Two of these hold a coolant radiator under each front arm of a spraying drone, in the rotor's downwash, and guide a spray hose on the way.

What it meets, measured from the arm's axis:
- the arm, a carbon tube 40 mm across, which must not be drilled here;
- an 8 mm hose, parallel to the arm and 40 mm below its axis;
- the radiator's flat top, 68 mm below the axis, with M3 threads 8 mm deep at 48 mm to each side.

The filled radiator at 3 g and the downwash pull with 24 N. The two hangers stand 111 mm apart, and the radiator's middle lies 9.5 mm beyond the inner one, toward the drone's body. The inner hanger therefore carries 24 x 120.5 / 111 = 26 N, and the outer one is pushed up with 2 N. The radiator's screws must be reachable from above with the arm in place. Coolant, rain and crop chemicals drip on it. 1600 a year.

Since the tube may not be drilled, the hanger clamps round it. It is a slit ring with two ears and an M3 cross screw, an eye for the hose, and a stem that ends in a crosswise foot, all in one flat shape 12 mm thick. Such a shape leaves the mould in one straight pull, and at 1600 a year a mould pays. PA6-GF30 is tough enough for a clamp.

The ring is 3 mm thick. Its moulded bore has draft and would grip at one edge only, so it is bored to 40 mm afterwards. The screw holes in ears and foot run across the pull, and are drilled then too. The slit turns outward below the screw. One ear can therefore close freely, while the other carries eye and stem.

The foot is 4.5 mm thick. On the inner hanger each screw pulls with 13 N, 45 mm from the stem, which gives 585 / 40.5 = 14 MPa. Damp PA6-GF30 bears about 100 MPa. The screws lie at 48 mm, well outside the ring's 23 mm radius, so a key comes straight down past the arm. The eye's bore, 8.6 mm at its narrow end, lets the hose slide.

The model, in FreeCAD:

```python
"""Radiator hanger. The arm's axis is the z axis; x runs across the arm and y up, so heights named _Z are y here."""

import math
import FreeCAD as App
import Part
from FreeCAD import Vector

CLEAR = {3: 3.4, 4: 4.5, 5: 5.5, 6: 6.6}  # clearance holes
DRAFT = 1
TUBE_D = 40
HANGER_T = 12
CLIP_WALL = 3
CLIP_SCREW_Z = -27
HOSE_Z = -40
RADIATOR_Z = -68
RADIATOR_SCREW_Y = 48

X, Y, Z = Vector(1, 0, 0), Vector(0, 1, 0), Vector(0, 0, 1)


def prism(outline, height, taper):
    """Extrudes a counterclockwise outline up from z = 0, narrowing, with conical inside corners.

    The outline lists (corner, centre): centre is that of the arc to the next corner, or None for a line.
    Outside corners are square.
    """
    inset = slope(taper) * height
    up = Z * height
    sides = []
    for i, (p, centre) in enumerate(outline):
        q = outline[(i + 1) % len(outline)][0]
        if centre is None:
            n = Z.cross(q - p).normalize()
            sides.append((p, q, centre, n, n))
        else:
            sides.append((p, q, centre, (centre - p).normalize(), (centre - q).normalize()))

    def top(corner, n0, n1):
        """The upper ends of the two sides that meet in a corner."""
        if n0.cross(n1).z < 0:
            return corner + up + n0 * inset, corner + up + n1 * inset
        square = corner + up + (n0 + n1) * inset
        return square, square

    faces = []
    for i, (p, q, centre, n0, n1) in enumerate(sides):
        before = sides[i - 1][4]
        after = sides[(i + 1) % len(sides)][3]
        p_top = top(p, before, n0)[1]
        q_top = top(q, n1, after)[0]
        if centre is None:
            faces.append(Part.Face(Part.makePolygon([p, q, q_top, p_top, p])))
        else:
            a, b = p - centre, q - centre
            angle = math.degrees(math.atan2(b.y, b.x) - math.atan2(a.y, a.x)) % 360
            faces.append(Part.makeLine(p, p_top).revolve(centre, Z, angle))
        if n1.cross(after).z < 0:
            angle = math.degrees(n1.getAngle(after))
            faces.append(Part.makeLine(q, q_top).revolve(q, Z * -1, angle))

    # the faces follow the outline, so each rim's edges are already in order
    edges = [e for f in faces for e in f.Edges if not e.Degenerated]
    bottom_edges = [e for e in edges if e.BoundBox.ZMax < 0.01]
    top_edges = [e for e in edges if e.BoundBox.ZMin > height - 0.01]
    for rim in (bottom_edges, top_edges):
        faces.append(Part.Face(Part.Wire(rim)))
    solid = Part.Solid(Part.Shell(faces))
    if solid.Volume < 0:
        solid.reverse()
    return solid


def cone(place, d, z0, z1, draft=DRAFT):
    """A boss or cored hole of diameter d at z0, which narrows toward z1."""
    h = abs(z1 - z0)
    return Part.makeCone(d / 2, d / 2 - slope(draft) * h, h, Vector(*place, z0), Vector(0, 0, z1 - z0))


def slope(angle):
    return math.tan(math.radians(angle))


def pair(x, y):
    return [(-x, y), (x, y)]


CLIP_EAR, HANGER_STEM, HANGER_FOOT = 7, 6, 4.5


def moulded_hanger():
    """A slit ring with two ears and an eye for the hose; the stem and foot hang from it."""
    r, gap, ear = TUBE_D / 2, 1, CLIP_EAR
    ring_r = r + CLIP_WALL + 0.3
    eye_r = 7.8
    ring, eye = Vector(0, 0, 0), Vector(0, HOSE_Z, 0)
    stem = HANGER_STEM / 2
    foot = RADIATOR_SCREW_Y + 6
    foot_top = RADIATOR_Z + HANGER_FOOT
    ear_end = CLIP_SCREW_Z - 4.5

    # where the straight sides run into the ring and the eye
    ring_y = -math.sqrt(ring_r**2 - ear**2)
    ear_y = HOSE_Z + math.sqrt(eye_r**2 - ear**2)
    gap_y = HOSE_Z + math.sqrt(eye_r**2 - gap**2)
    stem_y = HOSE_Z - math.sqrt(eye_r**2 - stem**2)

    part = prism([
        (Vector(ear, ring_y, 0), ring),
        (Vector(-ear, ring_y, 0), None),
        (Vector(-ear, ear_y, 0), eye),
        (Vector(-stem, stem_y, 0), None),
        (Vector(-stem, foot_top, 0), None),
        (Vector(-foot, foot_top, 0), None),
        (Vector(-foot, RADIATOR_Z, 0), None),
        (Vector(foot, RADIATOR_Z, 0), None),
        (Vector(foot, foot_top, 0), None),
        (Vector(stem, foot_top, 0), None),
        (Vector(stem, stem_y, 0), eye),
        (Vector(-gap, gap_y, 0), None),
        (Vector(-gap, ear_end, 0), None),
        (Vector(ear, ear_end, 0), None),
    ], HANGER_T, DRAFT)

    def slit(z, s):
        """The slit's outline at height z, drawn in by s."""
        y0, y1, y2 = -r + 3 - s, CLIP_SCREW_Z - 3.9 - s, CLIP_SCREW_Z - 5.9 + s
        x0, x1, x2 = -gap + s, gap - s, ear + 3 - s
        corners = [(x0, y0), (x1, y0), (x1, y1), (x2, y1), (x2, y2), (x0, y2), (x0, y0)]
        return Part.makePolygon([Vector(x, y, z) for x, y in corners])

    part = part.cut(cone((0, HOSE_Z), 9, HANGER_T, 0))
    return part.cut(Part.makeLoft([slit(0, slope(DRAFT) * HANGER_T), slit(HANGER_T, 0)], True, True))


hanger = moulded_hanger()
hanger = hanger.cut(Part.makeCylinder(TUBE_D / 2, HANGER_T))
hanger = hanger.cut(Part.makeCylinder(CLEAR[3] / 2, 2 * CLIP_EAR, Vector(-CLIP_EAR, CLIP_SCREW_Z, HANGER_T / 2), X))
for x, z in pair(RADIATOR_SCREW_Y, HANGER_T / 2):
    hanger = hanger.cut(Part.makeCylinder(CLEAR[3] / 2, HANGER_FOOT + 2, Vector(x, RADIATOR_Z - 1, z), Y))

result = hanger.removeSplitter()
Part.show(result)
```
